Sealing strip for the deck slot of a clean-room linear axis (ISO class 5).

- The slot is 60 mm wide. A magnet strip, 5 wide and flush with the deck, runs along each edge and must hold the strip down.
- The strip stands still; the carriage runs along it, its middle travelling up to 110 each way from the axis's middle, or about 117 in a crash.
- Four rollers in the carriage, 8 in diameter and 79 long, lift the strip and lay it down again. The wave reaches 86.7 from the carriage's middle, adds about 2 mm of length and has a tightest radius of 60. Every stroke repeats these bends.
- Lips in the carriage leave 76 of width.
- Clamps hold both ends, 205 to 225 from the axis's middle, each with two M4 screws at 215, 23 either side of the centre line.
- While the second end is clamped, a spring balance draws it with 5 N from outside the clamp. The deck level is free there.
- 600 a year.

This strip must be magnetic, resist rust and survive endless bending. 301 stainless rolled full hard does all three; soft 301 would hardly be held by the magnets.

**Thickness 0.1 mm.** Bending stress at the 60 mm radius is 193,000·0.1/(2·60) = 161 N/mm², low for full-hard strip. At 0.2 mm it would double. Fatigue life remains to be tested.

**Width 75 mm.** It laps the slot by 7.5 on each side, covers both magnets and clears the carriage's lips by 0.5.

**Ends.** The wave gets no further than 117 + 86.7 = 204 from the middle, so all screw slots sit under the clamps, where the strip never flexes. They are 4.5 x 7.5, which lets the strip shift 1.75 either way on its M4 screws.

**Tail.** One end narrows to a 20 mm tail with a 4 mm eye, beyond the clamp, for the spring balance's hook.

It is laser-cut flat, about 460 long, and the rollers alone bend it. The edges are rounded and polished, since fatigue cracks start there.

CAD program (OpenSCAD, mm):

```openscad
// Band. Flat when free; it lies here as the rollers bend it.

$fn = 96;
EPS = 0.01;
ARC_STEPS = 48;  // facets in each bend and rounded corner

LENGTH = 450;
END = LENGTH / 2;
POSE = 0;  // the carriage's place along the stroke
DECK_Z = 60;
BRACKET_T = 20;
BRACKET_Y = END - BRACKET_T / 2;
PAD_Z = 78;
BAND_W = 75;
BAND_T = 0.1;
BAND_END = END - 2;
BAND_TAKE_UP = 3;  // slots under the clamps
// a spring balance draws it with 5 N while it is clamped
TAIL_W = 20;
TAIL_Y = END + 10;
EYE_D = 4;
EYE_Y = END + 5;
// its wave under that pull
BAND_SLOPE = 16;
BAND_R = 60;
CROWN_SLOPE = 6;
CROWN_R = 400;
ROLLER_D = 8;
// the outer rollers ride on the wave's flanks, clear of the deck
PRESS_Y = 78.5;
PRESS_GAP = 0.6;
ROLLER_Z = DECK_Z + BAND_T + PRESS_GAP + ROLLER_D / 2;
RIDE_R = (ROLLER_D + BAND_T) / 2;
WAVE_Y = PRESS_Y + sqrt(pow(BAND_R - RIDE_R, 2) - pow(BAND_R - RIDE_R - PRESS_GAP, 2));  // where the band leaves the magnets
FOOT_Y = WAVE_Y - BAND_R * tan(BAND_SLOPE / 2);
KNEE_L = BAND_R * tan((BAND_SLOPE - CROWN_SLOPE) / 2);
KNEE_Z = ROLLER_Z - DECK_Z + RIDE_R * cos(CROWN_SLOPE) - KNEE_L * sin(CROWN_SLOPE);  // over the deck
KNEE_Y = FOOT_Y - (KNEE_Z - BAND_T / 2) / tan(BAND_SLOPE);
CLAMP_SCREW_X = 23;
BOTH = [-1, 1];
CLEAR = 4.5;  // M4

function normal(a) = [-sin(a), cos(a)];

// The arc of radius r that rounds corner b between a and c, shifted to the left by side.
function bend(a, b, c, r, side = 0) =
    let (
        u = [b.x - a.x, b.y - a.y],
        v = [c.x - b.x, c.y - b.y],
        heading = atan2(u.y, u.x),
        turn = atan2(cross(u, v), u * v),
        s = sign(turn),
        start = [b.x, b.y] - r * tan(abs(turn) / 2) * [cos(heading), sin(heading)],
        centre = start + s * r * normal(heading)
    )
    [for (i = [0:ARC_STEPS]) centre + (side - s * r) * normal(heading + turn * i / ARC_STEPS)];

function reversed(list) = [for (i = [len(list) - 1:-1:0]) list[i]];

function mirrored(half) = concat(half, [for (c = reversed(half)) [-c[0], c[1], c[2]]]);

// One face of a bent strip; its first and last stretches lie level.
function strip_side(points, radii, side) =
    let (n = len(points))
    concat(
        [points[0] + [0, side]],
        [for (i = [1:n - 2]) each bend(points[i - 1], points[i], points[i + 1], radii[i - 1], side)],
        [points[n - 1] + [0, side]]
    );

// A face from its corners, [u, v, radius].
module outline(corners) {
    n = len(corners);
    polygon([
        for (i = [0:n - 1])
            let (c = corners[i])
            each (c[2] > 0
                ? bend(corners[(i + n - 1) % n], c, corners[(i + 1) % n], c[2])
                : [[c[0], c[1]]])
    ]);
}

// The section of a bent strip, from its middle line.
module strip(points, radii, thickness) {
    polygon(concat(
        strip_side(points, radii, -thickness / 2),
        reversed(strip_side(points, radii, thickness / 2))
    ));
}

// runs past the plan at both ends, which trims it
BAND_LINE = [
    [-BAND_END - EPS, BAND_T / 2],
    [POSE - FOOT_Y, BAND_T / 2],
    [POSE - KNEE_Y, KNEE_Z],
    [POSE, KNEE_Z + KNEE_Y * tan(CROWN_SLOPE)],
    [POSE + KNEE_Y, KNEE_Z],
    [POSE + FOOT_Y, BAND_T / 2],
    [TAIL_Y + EPS, BAND_T / 2]
];
BAND_RADII = [BAND_R, BAND_R, CROWN_R, BAND_R, BAND_R];

module band_plan() {
    difference() {
        outline(mirrored([
            [BAND_W / 2, -BAND_END, 0],
            [BAND_W / 2, BAND_END, 0],
            [TAIL_W / 2, BAND_END, 2],
            [TAIL_W / 2, TAIL_Y, 6]
        ]));
        for (e = BOTH, s = BOTH)
            translate([s * CLAMP_SCREW_X, e * BRACKET_Y])
                hull()
                    for (t = BOTH)
                        translate([0, t * BAND_TAKE_UP / 2])
                            circle(d = CLEAR);
        translate([0, EYE_Y])
            circle(d = EYE_D);
    }
}

module band() {
    intersection() {
        rotate([90, 0, 90])
            linear_extrude(height = BAND_W + 2 * EPS, center = true)
                strip(BAND_LINE, BAND_RADII, BAND_T);
        linear_extrude(height = 2 * (PAD_Z - DECK_Z), center = true)
            band_plan();
    }
}

band();
```
